At the cord end of a watertight connector, this nut compresses the cord seal and carries the cord clamp. Heights are from the shell's flange, towards the cord.

- Shell thread: 41.5 x 2.5, crest 41.1, from 3.4 to 13.4; its spigot ends at 17.
- Thrust washer, 33 outside and 27 bore: its face at 17 must be pushed to 15.4, about 280 N, when the nut meets the flange.
- Cord: up to 21.8 mm.
- Clamp: two saddles slide towards each other across the cord on tongues, 7.2 at the neck, 10.3 at the foot, 5.4 deep. A channel in each tongue's foot, 3.2 wide and 5.1 deep, runs from the jaw and ends 13.5 behind it. Pull 133 N. They must not fall off in wiring.
- Lock: a bush, 3.08 mm, between heights 2.5 and 7.5, holds a sprung pin at radius 23.1. The spring, 2.3 mm wide, reaches height 18. The pin's 3.8 mm collar, between 0 and 2.5, must be reachable with a blade.
- Tightened by wet hands, about 3 N m; outdoors; 25,000 a year.

The nut joins four jobs in one ring, so moulding in PA6 suits it. The thread is shaped by an unscrewing core. Beside it, a fixed core forms the lock's bore and keeps the nut from turning with the thread core.

Inside, a thrust ring ends at 15.4, so the washer is always pushed in by 1.6 mm when the lip meets the flange. The user need not judge the force. The cord hole is 23 mm. Outside, the nut is 51.4 mm wide with six flats for grip.

A dovetail guide runs across the end face, 7.6 mm at its neck. Two pips on its floor stop each saddle at the middle, so the pair cannot slide off together. Pockets core out the thick end wall.

The bush presses into a 3.0 mm bore, with a narrower room for the spring above it. A notch in the rim, 2.5 mm high, bares the pin's collar for the blade.

CAD program (CadQuery, mm):

```python
"""Gland nut."""

import math

import cadquery as cq

DRAFT = 0.5
PLAY = 0.2
WALL = 2.5
FLANGE_Z = 17
THREAD_D = 41.5
CORD_D = 23
SEAT_BORE = 27
FLATS = 6
GROMMET_SQUEEZE = 1.6
WASHER_D = 33
NUT_R = 25.7
NUT_TOP_R = 24.8
NUT_H = 25.4
NUT_RIM_Z = 1
NUT_LIP_R = 22.5
NUT_FLAT_R, NUT_FLAT_Z, NUT_FLAT_ROUND, NUT_FLAT_LEAN = 23.6, (1.8, 24.6), 4, 1
NUT_DEPTH, NUT_THREAD_Z, POCKET_Z = 17.5, 3, 20
DOVETAIL_NECK, DOVETAIL_FOOT, DOVETAIL_H = 7.4, 10.6, 5.5
PIP_W, PIP_H, PIP_R = 2.4, 1.5, 13.5  # stops each saddle at the middle, so that the pair stays on the nut
LOCK_R = 23.1
LOCK_COLLAR = 3.8
BUSH_Z = 2.5
LOCK_BORE = 3
LOCK_TOP = 18
BUSH_L = 5
LOCK_COIL = 2.3


def drafted(wire, way, angle):
    """The solid from a wire along a vector, narrowing by the draft angle."""
    end = wire.offset2D(-way.Length * math.tan(math.radians(angle)), "intersection")[0]
    return cq.Workplane(obj=cq.Solid.makeLoft([wire, end.translate(way)]))


def dovetail(play):
    """The guide's section under the nut's top face, less play."""
    neck, foot = DOVETAIL_NECK / 2 - play, DOVETAIL_FOOT / 2 - 1.4 * play
    half = [(foot, play - DOVETAIL_H), (neck, -1), (neck + 0.2, -0.3), (neck + 1.6, 1)]
    return half + [(-x, z) for x, z in half[::-1]]


def nut_bore():
    """The nut's inside as (radius, z): mouth, thread, thrust ring and cord hole."""
    r, cord, thrust, rim = THREAD_D / 2, CORD_D / 2, FLANGE_Z - GROMMET_SQUEEZE, WASHER_D / 2 - PLAY
    return [(r + PLAY, 0), (r, NUT_THREAD_Z), (r, NUT_DEPTH), (rim, NUT_DEPTH), (rim - PLAY, thrust), (SEAT_BORE / 2, thrust), (cord + PLAY, NUT_DEPTH + 1), (cord, NUT_H)]


cord, (low, high) = CORD_D / 2, NUT_FLAT_Z
nut = (
    cq.Workplane("XZ")
    .polyline([*nut_bore(), (NUT_TOP_R, NUT_H), (NUT_R, NUT_RIM_Z), (NUT_LIP_R, 0)])
    .close()
    .revolve(360, (0, 0, 0), (0, 1, 0))
    .edges("%CIRCLE")
    .filter(lambda e: e.radius() > NUT_TOP_R - 0.1)
    .fillet(0.5)
)

flat = (
    cq.Workplane("XY")
    .box(3 * NUT_FLAT_ROUND, NUT_R, high - low, centered=(False, True, True))
    .edges("|Y")
    .fillet(NUT_FLAT_ROUND)
    .rotate((0, 0, 0), (0, -1, 0), NUT_FLAT_LEAN)
    .translate((NUT_FLAT_R, 0, (low + high) / 2))
)
for k in range(FLATS):
    nut = nut.cut(flat.rotate((0, 0, 0), (0, 0, 1), k * 360 / FLATS))

# dovetail guide
guide_end = cq.Wire.makePolygon([cq.Vector(x, -NUT_R, NUT_H + z) for x, z in dovetail(-0.1)], close=True)
pip = cq.Workplane("XY", origin=(0, 0, NUT_H - DOVETAIL_H)).box(PIP_W, 2 * PIP_R, 2 * PIP_H)
guide = drafted(guide_end, cq.Vector(0, NUT_R, 0), DRAFT).cut(pip).mirror("XZ", union=True)
nut = nut.cut(guide)

# coring under the saddles
pockets = (
    cq.Workplane("XY", origin=(0, 0, NUT_H))
    .circle(NUT_FLAT_R - 2)
    .circle(cord + WALL)
    .extrude(POCKET_Z - NUT_H)
    .cut(cq.Workplane("XY").box(DOVETAIL_FOOT + 4, 2 * NUT_R, 3 * NUT_H))
    .cut(cq.Workplane("XY").box(2 * NUT_R, 2, 3 * NUT_H))
    .edges("|Z")
    .fillet(1)
)
for mouth in pockets.faces(">Z").wires().vals():
    nut = nut.cut(drafted(mouth, cq.Vector(0, 0, POCKET_Z - NUT_H), 2 * DRAFT))

# seat for the lock's bush, room for its spring, and the notch that bares its collar
seat = (
    cq.Workplane("XZ", origin=(0, -LOCK_R, 0))
    .polyline([(0, 0), (LOCK_BORE / 2, 0), (LOCK_BORE / 2, BUSH_Z + BUSH_L), (LOCK_COIL / 2 + PLAY, BUSH_Z + BUSH_L),
               ((LOCK_COIL + PLAY) / 2, LOCK_TOP), (0, LOCK_TOP)])
    .close()
    .revolve(360, (0, 0, 0), (0, 1, 0))
)
notch = cq.Workplane("XY", origin=(0, -LOCK_R, 0)).box(
    LOCK_COLLAR + 2 * PLAY, 2 * LOCK_COLLAR, BUSH_Z, centered=(True, True, False)
)
nut = nut.cut(seat).cut(notch)

result = nut
```
